A raised housing at the back of a patrol rover needs its front wall. The housing is 630 wide and its walls 158 high, with side walls 2 thick that run past your ends. Heights are from your lower edge, which presses on a foam seal; sideways is from the middle, the rover's left positive.

A shelf with camera and lamp hangs on the outside: 40 N dead weight, three times that on bumps, 60 ahead of the wall. Its M5 screws are at height 137, at -270, -90, 130 and 230. A handheld radio takes two M4 screws at height 92, at -126 and -66. Leads pass through a grommet for a 30 hole at 72, height 103, and an M16 gland at 278, height 113. On top comes a roof with a 2 mm skirt, 10 inside the wall's face, ending 2 above the wall. The roof's underside lies 21 above the wall and carries foam tape, to be squeezed from 4 to 2.5. Rain comes from ahead. Five a year.

Bumps put 120 N × 60 mm = 7.2 N m on the wall's upper edge, where a plain 2 mm sheet 626 long would flap. The roof needs an edge to fit over anyway, so I fold the top inward by 13.2 and up again by 18.5. That step lies only 21 above the shelf's screws and stiffens the wall just where they pull. It also keeps rain out, which would have to climb the upstand under the roof's skirt.

The material is aluminium 5052, which folds without cracking and welds to the side walls. The wall is cut 2 short at each end to stand between these, and its ledge is mitred to meet theirs.

All openings are laser-cut in the flat: four of 5.5, two of 4.5, the 30 and a 16.2. The lower edge stays straight and unfolded, so that it presses a narrow line into the seal.

CAD program (build123d, mm):

```python
"""Housing front. y is up from the lower edge and z goes into the housing. x runs to the rover's right, against the brief's sideways sense, so spot turns the sign."""

from build123d import *

Y = Vector(0, 1, 0)
Z = Vector(0, 0, 1)
SIDES = {1: "left", -1: "right"}
LOW = (Align.CENTER, Align.CENTER, Align.MIN)
CLEAR = {3: 3.4, 4: 4.5, 5: 5.5, 6: 6.6, 8: 8.5}
SHEET = 2
STEP = 10
UPSTAND = 18.5
SKIRT_GAP = 2
COVER_GAP = 1.2
UPSTAND_IN = STEP + SHEET + COVER_GAP
BODY_W = 650
BODY_Z = 385
BODY_H = 270
BODY_TOP = BODY_Z + BODY_H
HOUSE_W = BODY_W - 2 * STEP
HOUSE_TOP = 815
HOUSE_Z = BODY_TOP + SKIRT_GAP
SHELF_Z = 810
SHELF_SCREWS, SHELF_SCREW_Z = (-270, -90, 130, 230), SHELF_Z - 16
RADIO, RADIO_SCREWS, WALL_GROMMET, WALL_GLAND = (-96, 749), (-30, 30), (72, 760), (278, 770)  # to the rover's left, and up from the ground; RADIO_SCREWS are sideways from the radio's middle


def outline(points, plane=Plane.XY):
    """A closed outline; a third number rounds that corner."""
    with BuildSketch(plane, mode=Mode.PRIVATE) as sketch:
        with BuildLine():
            Polyline([p[:2] for p in points], close=True)
        make_face()
        for p in points:
            if len(p) == 3:
                fillet(sketch.vertices().sort_by_distance((p[0], p[1], 0))[0], p[2])
    return sketch.sketch


def holes(d, points, top=40, depth=80):
    with Locations([(x, y, top - depth) for x, y in points]):
        Cylinder(d / 2, depth, align=LOW, mode=Mode.SUBTRACT)


def strip(line, t, plane):
    """The section of a folded sheet about its middle line; the inside radius is the thickness."""
    points = [Vector(p) for p in line]
    ways = [(b - a).normalized() for a, b in zip(points, points[1:])]
    faces = []
    for side in (1, -1):
        face = []
        for p, before, after in zip(points, ways[:1] + ways, ways + ways[-1:]):
            q = p + Z.cross(before + after) * (side * t / 2 / (1 + before.dot(after)))
            turn = before.cross(after).Z * side
            face.append((q.X, q.Y) if abs(turn) < 1e-6 else (q.X, q.Y, t if turn > 0 else 2 * t))
        faces += face[::side]
    return outline(faces, plane)


def stepped_wall(length, height, butts):
    """Outer face on z = 0, up along y. Its top steps in to an upstand that a lid fits over. butts: it stands between its neighbours.
    The ledges meet in a mitre, and the corner's weld also fills the relief at the upstand's bend."""
    t, half, seam = SHEET, length / 2, 0.2
    near, far, end = 2 * t + seam, UPSTAND_IN - t - seam, half - UPSTAND_IN - (t + seam) * butts
    with BuildPart() as wall:
        line = [(0, t / 2), (height - t / 2, t / 2), (height - t / 2, UPSTAND_IN + t / 2), (height + UPSTAND, UPSTAND_IN + t / 2)]
        extrude(strip(line, t, Plane.YZ), half - t * butts, both=True)
        start = [(half + 1, -1), (half - near - seam, -1)] if butts else [(half + 1, near)]
        mitre = start + [(half - near - seam, near), (half - far - seam, far), (end, far), (end, 2 * UPSTAND_IN), (half + 1, 2 * UPSTAND_IN)]
        for s in SIDES:
            extrude(outline([(s * x, z) for x, z in mitre], Plane.XZ.offset(near - height)), 2 * UPSTAND, dir=Y, mode=Mode.SUBTRACT)
    return wall.part


spot = lambda x, z: (-x, z - HOUSE_Z)
with BuildPart() as wall:
    add(stepped_wall(HOUSE_W, HOUSE_TOP - HOUSE_Z, True))
    holes(CLEAR[5], [spot(x, SHELF_SCREW_Z) for x in SHELF_SCREWS])
    holes(CLEAR[4], [spot(RADIO[0] + x, RADIO[1]) for x in RADIO_SCREWS])
    holes(30, [spot(*WALL_GROMMET)])
    holes(16.2, [spot(*WALL_GLAND)])

result = wall.part
```
